Between the post and the soft pad of a sill support sits a steel carrier; please design it.

Take the post's axis and the carrier's upper face as datum. From below, a 55 x 4 mm tube is welded on centrally. From above, a pad 76 mm wide, 100 mm long and 22 mm thick is bonded on. It has two pips, 5.6 mm across and 4 mm long, at 16 mm either side of the axis across its width. The sill lies along the pad's length.

The pad brings 9.81 kN, spread over its area, and may be pushed sideways as the car settles. Metal must never touch the painted sill. The tube is closed at the top by this part and has to drain there in the plating bath. 4,000 are needed each year, without press tools.

The pad needs a flat floor its own size and something to stop it creeping sideways. A shallow trough does both: a 76 mm floor, 100 mm long, with a 20 mm wing folded up at 55 degrees on each side. The wings end about 18.5 mm above the floor, so the pad stands 3.5 mm proud and the sill meets only the pad.

Lengthwise, 22.5 mm of floor overhangs the tube. In 5 mm S355MC the floor alone would see about 78 MPa there, from 2.2 kN at 11 mm on 317 mm³, and the wings stiffen it further.

Two 6 mm holes, 32 mm apart, open into the tube's bore. They drain it in plating, then take the pad's pips, which end inside the 5 mm sheet. The part is laser cut and folded at 5 mm inside radius, with 3 mm corners on the wings.

CAD program (OpenSCAD, mm):

```openscad
/* Saddle. Z = 0 is the floor's underside, where the post is welded on; the datum, the floor's upper face, lies at Z = 5. */

$fn = 96;

CORNER_R = 3; // on the corners that hands and shins meet
DRAIN_D = 6;
SADDLE_L = 100;
SADDLE_FLAT = 76;
SADDLE_T = 5;
SADDLE_R = 5;
WING = 20;
WING_ANGLE = 55;
PIP_PITCH = 32;

BEND_STEPS = 20;
eps = 0.01;

// Point on the bend, by its angle up from the floor.
function bend(radius, angle) = [
    SADDLE_FLAT / 2 + radius * sin(angle),
    SADDLE_T + SADDLE_R - radius * cos(angle)
];

// Point at the wing's tip, in line with the bend of that radius.
function tip(radius) =
    bend(radius, WING_ANGLE) + WING * [cos(WING_ANGLE), sin(WING_ANGLE)];

module half_profile() {
    polygon(concat(
        [[0, 0]],
        [for (i = [0 : BEND_STEPS])
            bend(SADDLE_R + SADDLE_T, WING_ANGLE * i / BEND_STEPS)],
        [tip(SADDLE_R + SADDLE_T), tip(SADDLE_R)],
        [for (i = [0 : BEND_STEPS])
            bend(SADDLE_R, WING_ANGLE * (BEND_STEPS - i) / BEND_STEPS)],
        [[0, SADDLE_T]]
    ));
}

// What the rounding takes off the two corners of the right wing.
module wing_corners() {
    translate([SADDLE_FLAT / 2, 0, SADDLE_T + SADDLE_R])
        rotate([0, -WING_ANGLE, 0])
            translate([0, 0, -SADDLE_R - SADDLE_T - eps])
                linear_extrude(SADDLE_T + 2 * eps)
                    for (side = [0, 1])
                        mirror([0, side])
                            translate([WING - CORNER_R, SADDLE_L / 2 - CORNER_R])
                                difference() {
                                    square(CORNER_R + eps);
                                    circle(CORNER_R);
                                }
}

module saddle() {
    difference() {
        rotate([90, 0, 0])
            linear_extrude(SADDLE_L, center = true)
                union() {
                    half_profile();
                    mirror([1, 0]) half_profile();
                }
        wing_corners();
        mirror([1, 0, 0]) wing_corners();
    }
}

// they drain the post in plating, then take the pad's pips
module drains() {
    for (x = [-PIP_PITCH / 2, PIP_PITCH / 2])
        translate([x, 0, -eps])
            cylinder(d = DRAIN_D, h = SADDLE_T + 2 * eps);
}

difference() {
    saddle();
    drains();
}
```
